Three parallel cranks carry the tray of a laboratory shaker round a circle. Each needs a weight opposite its throw to cancel part of the swinging mass.

- Unbalance wanted: 20 kg mm per crank, within 5%.
- Speed: up to 400 rpm, all three cranks in step.
- Seat: a round collar, 37.94 mm across, with a flat 18.2 mm from its axis on the side of the throw. The weight is slid on from above and stands on a circlip. The flat must keep it from turning, and it must come off with a hand tool.
- The nearest two cranks are 115.4 mm apart. Weights should clear each other by 2 mm even if one slips round.
- On one crank a pulley 20 mm high stands on the weight. A moving plate passes 48 mm above the circlip, and the pulley must clear it by 2 mm.
- Yearly quantity: 3,000, all alike.

Unbalance grows with the cube of the radius but only in proportion to thickness, so I go out as far as the neighbours allow. A radius of 56 mm leaves 3.4 mm between two weights at any angle.

Steel plate 25 mm thick fits under the pulley, with 3 mm left below the moving plate. It is laser-cut from S235, then bored and drilled. One thickness throughout means no other shaping.

The outline is a half disc opposite the throw, joined to a round hub 58 mm across. The half disc less the hub's far half gives 2/3 x (56³ - 29³) x 25 mm³ of moment, or 19.8 kg mm in steel. At 400 rpm that pulls with 35 N.

The bore is 38 mm, a sliding fit on the collar. The hub leaves a 10 mm wall round it, enough thread for an M6 set screw, whose hole points at the flat. The half disc's tips and its corners with the hub are rounded to 3 mm.

The part in CadQuery (millimetres):

```python
"""Counterweight."""

import cadquery as cq

COLLAR_D = 38
WEIGHT_R = 56
WEIGHT_T = 25
HUB_D = 58

weight = (
    cq.Workplane("XY")
    .moveTo(0, WEIGHT_R)
    .threePointArc((-WEIGHT_R, 0), (0, -WEIGHT_R))
    .lineTo(0, -HUB_D / 2)
    .threePointArc((HUB_D / 2, 0), (0, HUB_D / 2))
    .close()
    .extrude(WEIGHT_T)
    .edges("|Z")
    .fillet(3)
    .faces(">Z")
    .workplane(origin=(0, 0, 0))
    .hole(COLLAR_D)
)

radial_hole = (
    cq.Workplane("YZ", origin=(0, 0, WEIGHT_T / 2))
    .circle(6 / 2)
    .extrude(HUB_D)
)

result = weight.cut(radial_hole)
```
